- Carries the electronics of a desk-top box above its compartment; one a year.
- x from the box's front face, y from the centre line.
- Side walls: inner faces at y ±59, slots 14.2 × 3.2 mm at x 20, 52, 84, 116 and 148. Front panel ends at x 3; rear wall begins at x 157.
- Circuit board: M2.5 screws from below at x 96.5 and 152.5, y ±34.
- Joystick stand: foot x 27.5 to 58, y 12.5 to 46.5; 2.5 mm screws at (36, 19.5) and (50, 39.5). It presses down with 45 N.
- Lid posts: M3 screws at x 81.8, y ±37.6; at worst 75 N each.
- Two door stops, 3 mm thick, hang below at y ±45 by 6 mm tabs at x 10.
- A latch motor below ends at x 21.4 on the centre line. Its lead, with an 8.3 × 5 mm plug, must come up.

Everything here is a hole in a flat plate, so it is laser-cut from 3 mm acrylic, with five 14 mm tabs a side to fit the walls' slots.

The lid posts load it hardest. Each stands 21.4 mm from its wall, so 75 N bends the shelf with about 1,600 N·mm. If a strip only 50 mm wide carries that, less the 3.4 mm hole, it sees 1,600/(46.6 × 3²/6) = 23 MPa. Acrylic bears that for a short blow, and I add no ribs.

Screw holes are 3 mm for board and stand, and 3.4 mm for the posts. The door stops' tabs get slots of 6.2 × 3.2 mm.

The motor's lead comes up through a 12 × 6 mm slot at x 33 on the centre line. It lies just behind the motor and beside the joystick stand, and the plug passes it already crimped.

The part in CadQuery (millimetres):

```python
"""Shelf."""

import math

import cadquery as cq

WIDTH = 124
DEPTH = 160
SHEET = 3
INNER = WIDTH - 2 * SHEET
BACK = DEPTH - SHEET
FINGER, FINGER_PITCH, FINGER_PLAY = 14, 32, 0.2
SHELF_FINGERS = [20 + k * FINGER_PITCH for k in range(5)]
CLEAR_M2_5 = 3
CLEAR_M3 = 3.4
JOYSTICK_AT = (-29.5, 23.8)
STAND_SCREWS = [(36, -10), (50, 10)]  # up through the shelf, from the box's front and the stick's middle
STOP_SPAN = 90
STOP_TAB_X, STOP_TAB = 10, 6  # in the shelf
BUTTON_X = 95.5
BOLT_R, PILLAR_ANGLES = 40, (110, 250)  # the lid has three screws, on a circle round its push button
PILLARS = [  # two of them go into pillars that tie the lid to the shelf
    (BUTTON_X + BOLT_R * math.cos(math.radians(a)), BOLT_R * math.sin(math.radians(a))) for a in PILLAR_ANGLES
]
BOARD = (64, 76)
BOARD_X = BACK - 0.5 - BOARD[0] / 2
BOARD_HOLES = [(x, y) for x in (-28, 28) for y in (-34, 34)]
SERVO_SLOT_AT, SERVO_SLOT = (33, 0), (12, 6)  # in the shelf


def fingered(start, end, fingers):
    """A panel between the side walls, from start to end along x, with fingers through both walls."""
    panel = cq.Workplane("XY").moveTo((start + end) / 2, 0).rect(end - start, INNER).extrude(SHEET)
    return panel.union(cq.Workplane("XY").pushPoints([(x, 0) for x in fingers]).rect(FINGER, WIDTH).extrude(SHEET))


shelf = (
    fingered(SHEET, BACK, SHELF_FINGERS)
    .pushPoints([(BOARD_X + x, y) for x, y in BOARD_HOLES] + [(x, y - JOYSTICK_AT[0]) for x, y in STAND_SCREWS])
    .circle(CLEAR_M2_5 / 2)
    .cutThruAll()
    .pushPoints(PILLARS)
    .circle(CLEAR_M3 / 2)
    .cutThruAll()
    .pushPoints([SERVO_SLOT_AT])
    .slot2D(*SERVO_SLOT, angle=90)
    .cutThruAll()
    .pushPoints([(STOP_TAB_X, y) for y in (-STOP_SPAN / 2, STOP_SPAN / 2)])
    .rect(STOP_TAB + FINGER_PLAY, SHEET + FINGER_PLAY)
    .cutThruAll()
)

result = shelf
```
